Four of these steer the side walls of a plastic wafer cassette as it slides into a rotor, and hold it sideways while it spins. One design for all four places; 600 a year.

Heights are from the back plate's rear face, positions from the rotor axis.
- Feet: 5.97 mm reamed holes through the 6.4 mm plate, opened to 8 mm at the rear, at (±60, −32) and (±54.5, 24). The rear face is skimmed later.
- Front: the underside of a ring at 164.6 mm, covering radii from 86 to 101.6 mm, with 0.4 mm broken edges. Each part must seat on at least 6 mm of it without passing the rim. The first pair points outward 10 degrees off the x axis, the second pair radially.
- The front must lead the cassette in sideways.
- At 3,000 rpm each gram pulls outward with up to 6.7 N in line with the feet, and up to 10 N at the ring's rim. A separate stiffener is added along the outer side.
- Water, acid traces, 80 °C.

A round rod gives the cassette a smooth line to slide along. It is 6 mm cold-drawn 316L, ground to h6, so it presses into the 5.97 mm hole. Even without the stiffener it holds: 0.226 g/mm gives 1.5 N/mm, and 1.5 × 155² / 8 over a 21.2 mm³ section is about 215 MPa, against 310 MPa yield.

The front end is bent outward by 90 degrees. The bend is the lead-in, and the arm beyond it lies flat against the ring, where it can be welded.

The arm's reach of 34 mm comes from the two pairs of holes. The radial pair starts 59.5 mm out, so its tips get 6.6 mm of seat between the ring's broken edge and their own chamfer. On the other pair the tips come to 101.4 mm, just inside the rim.

The 10 mm bend radius is 1.7 diameters, and 24 mm of straight arm remains for the bender's clamp. The foot stops 0.5 mm inside the rear face, which leaves room for a plug weld. Both ends are chamfered 0.5 mm, so the foot starts easily in its hole.

CAD program (OpenSCAD, mm):

```openscad
// Side rod, drawn about its foot's axis with the arm along +x; z = 0 is the back plate's rear face.

$fn = 96;

LENGTH = 171;
DISC_T = 6.4;
RING_Z = LENGTH - DISC_T;
ROD_D = 6;  // cold-drawn and ground bar, h6; it yields at 310 MPa or more
ROD_CHAMFER = 0.5;
PLUG_DEPTH = 0.5;
ARM_Z = RING_Z - ROD_D / 2;  // the arms touch the ring, with no weld metal between
SIDE_BEND_R = 10;
SIDE_REACH = 34;
bend_r = SIDE_BEND_R;
reach = SIDE_REACH;
eps = 0.01;

// Straight length of rod along +z, chamfered at z = 0 and run eps into the bend
module straight(length) {
    rotate_extrude()
        polygon([
            [0, 0],
            [ROD_D / 2 - ROD_CHAMFER, 0],
            [ROD_D / 2, ROD_CHAMFER],
            [ROD_D / 2, length + eps],
            [0, length + eps]
        ]);
}

// Quarter bend from the upright to the arm, about the origin in the XZ plane
module bend() {
    rotate([90, 0, 0])
        rotate([0, 0, 90])
            rotate_extrude(angle = 90)
                translate([bend_r, 0])
                    circle(d = ROD_D);
}

union() {
    translate([0, 0, PLUG_DEPTH])
        straight(ARM_Z - bend_r - PLUG_DEPTH);
    translate([bend_r, 0, ARM_Z - bend_r])
        bend();
    translate([reach, 0, ARM_Z])
        rotate([0, -90, 0])
            straight(reach - bend_r);
}
```
